Rain must stay out of a robot's electrics cabinet where its flat front cover meets the box. Design the seal; 50 a year. Origin: centre line, at the top of the rails under the cabinet.

The cover spans x = ±182 and z = 0.5 to 363, with upper corners bevelled 28 across and 36 down. Behind it the cabinet offers flanges 23 mm wide at the sides and 12 mm at the roof, and a lip that reaches z = 20 at the floor. The lip is open from x = -5 to 23 for the leads; only the edge of the floor, 2 mm thick, stands behind the seal there. Screws at x = ±170, z = 63 and 294 have steel spacers, 10 mm across, that set the gap to 2 mm. The cover has an arch for leads, 32 mm wide about x = 9, open from its lower edge to z = 38. A rubber trim on its edge stands 1 mm behind the cover and reaches 4 mm round the arch. Through it pass leads of 11 mm at (9, 11), 3.5 mm at (1, 24), 5 mm at (9, 28) and 3 mm at (17, 24); the 5 mm one is a USB lead. The arch must be closed too.

The gap is fixed at 2 mm by steel, so the squeeze depends only on the sheet. Closed-cell foam 3 mm thick is pressed by a third and takes up no water. It is laser-cut in one piece, because a frame made of strips would have a joint at every corner, and it is bonded to the cover.

The frame matches what lies behind it: 23 mm wide at the sides, 12 mm at the top and 19.5 mm at the bottom. Four 10 mm holes fit round the spacers.

The arch is closed by the same sheet. A tongue rises from the lower run to z = 50 and is 56 mm wide, so it laps the arch by 12 mm at the sides and top: 4 mm over the trim, and 8 mm bonded to the cover. Each lead has its own hole of its own diameter, with at least 4.7 mm of foam between holes. The plugs can't be pushed through these: the grip of a USB-A plug, about 16 x 8 mm, is 48 mm round and the 5 mm hole only 15.7 mm, so the foam would have to stretch to three times its length, and it tears before that. So the foam is slit, and the leads are laid in from below with their plugs on. One slit runs from the 11 mm hole straight down to the lower edge; three more join the smaller holes to the 11 mm hole, whose own lead goes in last. Slits straight down from the outer holes, at x = 1 and 17, would leave strips only 2.5 mm wide beside the 11 mm hole, which tear easily.

Nothing squeezes the foam at the foot of the arch, where the cover and the lip are both open: it only leans on the floor's edge. So the slits and that foot, 32 mm wide, get a bead of non-setting sealant each time the cover goes on, which makes it slower to refit; I would try this on a sample first.

CAD program (OpenSCAD, mm):

```openscad
/* Front gasket. Its tongue closes the arch from behind; the leads pass through its holes.

Drawn flat, x across and y up from the ground: the top of the rails, the brief's z = 0, lies at y = 392. */

$fn = 96;

GASKET_FREE = 3;
GASKET_STOP = 10;  // steel spacer round a screw, as thick as the squeezed gasket
DECK_Z = 378;
RAIL_H = 14;
CABINET_HALF = 182;
CABINET_TOP = 755;
RAIL_TOP = DECK_Z + RAIL_H;
BEVEL_W = 28;
BEVEL_H = 36;
CABINET_FLANGE = 23;
ROOF_FLANGE = 12;
COVER_SCREW_X = 170;
COVER_SCREW_Z = [455, 686];
CABLE_ARCH = [9, 32, 430];
ARCH_LEADS = [[0, 403, 11], [-8, 416, 3.5], [0, 420, 5], [8, 416, 3]];  // [x from the arch's middle, z, diameter] in the gasket behind it
FLOOR_LIP = 20;
SLIT = 0.3;  // the laser's cut; the leads are laid in through it with their plugs on

function unit(v) = v / norm(v);

// The arc of radius r that rounds corner p between its neighbours a and b.
function arc(a, p, b, r) =
    let (
        u = unit(a - p),
        v = unit(b - p),
        angle = acos(u * v),
        centre = p + unit(u + v) * r / sin(angle / 2),
        middle = atan2(-u[1] - v[1], -u[0] - v[0]),
        sweep = -sign(cross(u, v)) * (180 - angle),
        n = ceil($fn * (180 - angle) / 360)
    )
    [for (i = [0:n]) let (t = middle + sweep * (i / n - 0.5)) centre + r * [cos(t), sin(t)]];

// A closed outline of [x, y, radius] corners; radius 0 leaves a corner sharp.
module figure(corners) {
    n = len(corners);
    xy = [for (c = corners) [c[0], c[1]]];
    polygon([
        for (i = [0:n - 1])
            let (r = corners[i][2])
            each r > 0 ? arc(xy[(i + n - 1) % n], xy[i], xy[(i + 1) % n], r) : [xy[i]]
    ]);
}

// An outline that is symmetric about its second axis, from its right half.
function both_sides(half) =
    concat(half, [for (i = [len(half) - 1:-1:0]) [-half[i][0], half[i][1], half[i][2]]]);

// Drawn flat, x across and y up, as seen from outside.
module cabinet_cover(hole = 6) {
    difference() {
        figure(both_sides([
            [CABINET_HALF, RAIL_TOP + 0.5, 2],
            [CABINET_HALF, CABINET_TOP - BEVEL_H, 3],
            [CABINET_HALF - BEVEL_W, CABINET_TOP, 3]
        ]));
        for (s = [-1, 1], z = COVER_SCREW_Z)
            translate([s * COVER_SCREW_X, z])
                circle(d = hole);
    }
}

// Closed foam frame between a cover and the cabinet's walls, roof and floor; tongue: corners that its lower edge takes in.
module cover_gasket(tongue) {
    side = CABINET_HALF - CABINET_FLANGE;
    low = RAIL_TOP + FLOOR_LIP;
    top = CABINET_TOP - ROOF_FLANGE;
    difference() {
        cabinet_cover(GASKET_STOP);
        figure(concat(
            both_sides([[side, low, 3], [side, top - ROOF_FLANGE, 3], [side - ROOF_FLANGE, top, 3]]),
            tongue
        ));
    }
}

// A slit from height end, at the arch's middle, to the middle of a lead's hole.
module slit(lead, end) {
    x = CABLE_ARCH[0];
    polygon([
        [x - SLIT / 2, end],
        [x + SLIT / 2, end],
        [x + lead[0] + SLIT / 2, lead[1]],
        [x + lead[0] - SLIT / 2, lead[1]]
    ]);
}

x = CABLE_ARCH[0];
width = CABLE_ARCH[1];
top = CABLE_ARCH[2];
low = RAIL_TOP + FLOOR_LIP;
half = width / 2 + 12;

linear_extrude(GASKET_FREE)
    difference() {
        cover_gasket([[x - half, low, 0], [x - half, top + 12, 8], [x + half, top + 12, 8], [x + half, low, 0]]);
        for (lead = ARCH_LEADS)
            translate([x + lead[0], lead[1]])
                circle(d = lead[2]);
        // the thick lead's hole is slit to the lower edge, the others into that hole
        thick = ARCH_LEADS[0];
        slit(thick, RAIL_TOP);
        for (i = [1:len(ARCH_LEADS) - 1])
            slit(ARCH_LEADS[i], thick[1]);
    }
```
